At the tail of a dredging crawler a two-bolt clamp holds the discharge hose. Design what the clamp sits on; we build 120 machines a year.

Work from the centre of a cross rail, a steel tube 26.9 mm in diameter, in a frame that slopes 18° down to the rear with the hose. The clamp's sole is 120 mm across by 36 mm along the hose and lies 20 to 25 mm above the rail's centre. Its middle is 28 mm behind that centre and 68.5 mm inboard of a steel post's flat face, where the rail ends. Two M8 bolts, 94 mm apart across the machine, come down through the clamp and reach 9 mm below its sole.

The shore line pulls rearward with 1.5 kN along the hose's axis, 45.5 mm above the sole. Hands work here when the hose is changed.

The pull sits high above the sole, so the seat is mainly bent about the rail. An S235 plate 130.5 mm across and 8 mm thick has a modulus of 130.5 × 8² / 6 = 1,390 mm³. Taken to the plate's middle, 1,500 × 49.5 = 74 N m gives 53 MPa, well below yield.

The plate rests on top of the rail and butts against the post, and is welded to both. That puts its upper face 21.5 mm above the rail's centre. It is 60 mm long, starting 10 mm ahead of the rail's centre, so the whole clamp is supported.

Laser cutting gives the outline, with 5 mm radii on the two free corners, and tumbling takes off the sharp edges. The two M8 threads run through the full 8 mm, so no loose nuts are needed under the hose. They are tapped in a jig after welding, which keeps them true to the clamp.

The part in CadQuery (millimetres):

```python
"""Clamp seat. x runs from the machine's middle toward the post, whose face is at 148.5; y rearward along the slope from the rail's centre; z up from the plate's underside, 13.45 above that centre."""

import cadquery as cq

SIDES = (1, -1)

HOSE_POST_X, HOSE_POST_T = 148.5, 8  # the hose is clamped to a seat on the rail and a post of its own, which take the shore line's pull
CLAMP = (120, 36, 45)
CLAMP_PITCH = 94
CLAMP_X = 80
CLAMP_BACK = 28
CLAMP_SEAT = (-10, 50)
CLAMP_BOLTS = [(CLAMP_X + s * CLAMP_PITCH / 2, CLAMP_BACK) for s in SIDES]

end, (front, back) = CLAMP_X - CLAMP[0] / 2 - 2, CLAMP_SEAT
seat = (
    cq.Workplane("XY", origin=(end, front, 0))
    .box(HOSE_POST_X - end, back - front, HOSE_POST_T, centered=False)
    .edges("|Z and <X")
    .fillet(5)
    .faces(">Z")
    .workplane(origin=(0, 0, HOSE_POST_T))
    .pushPoints(CLAMP_BOLTS)
    .hole(8)  # threads are plain, at their major diameter
)

result = seat
```
